The driving camera of a fire robot looks out through an opening in the 2 mm steel nose panel. The cut edge there is thin and takes knocks from branches and hoses. Give it a border on the outside that protects the edge and looks finished.

From the centre of the opening: it is 86 mm wide and 42 mm high with 4 mm corners. The panel already has four 4.5 mm holes, 108 mm apart across and 48 mm apart in height. Another opening begins 59 mm below the centre, and the panel's welded top edge lies 48 mm above it. The camera sits close behind the sheet and must lose none of its view. The border has to come off for repainting. Rain and spray; 60 a year.

A flat frame of 2 mm DC01 doubles the panel's edge. It is laser-cut in one pass, needs no bend or tool, and is painted like the panel.

Its window repeats the opening exactly, 86 × 42 mm with 4 mm corners, so the only thing added in front of the camera is 2 mm of depth. Outside it measures 122 × 62 mm. That leaves a border of 18 mm at the sides and 10 mm above and below, and keeps 17 mm from the top edge and 28 mm from the lower opening.

The side strips are the wide ones because the four screws sit there. Each 4.5 mm hole for an M4 screw keeps 4.7 mm of metal to the outer edges. The outer corners are rounded to 6 mm so that a passing hose doesn't catch.

The model, in build123d:

```python
"""Window bezel."""

from build123d import *

SIDES = (1, -1)
CLEAR = {3: 3.4, 4: 4.5, 5: 5.5, 6: 6.6, 8: 9, 10: 11, 12: 13.5, 16: 17.5, 20: 22}
SKIN = 2
NOSE_WINDOWS = [(757, 86, 42), (675, 56, 46)]  # height of the centre above the ground, width and height of each opening in the panel; the first is the camera's
BEZEL, BEZEL_SCREWS = (122, 62), (108, 48)


def corners_of(length, width):
    return [(a * length / 2, b * width / 2) for a in SIDES for b in SIDES]


def holes(spots, diameter):
    """Round holes in the open sketch."""
    with Locations(*spots):
        Circle(diameter / 2, mode=Mode.SUBTRACT)


with BuildPart() as part:
    with BuildSketch():
        RectangleRounded(*BEZEL, 6)
        RectangleRounded(*NOSE_WINDOWS[0][1:], 4, mode=Mode.SUBTRACT)
        holes(corners_of(*BEZEL_SCREWS), CLEAR[4])
    extrude(amount=SKIN)

result = part.part
```
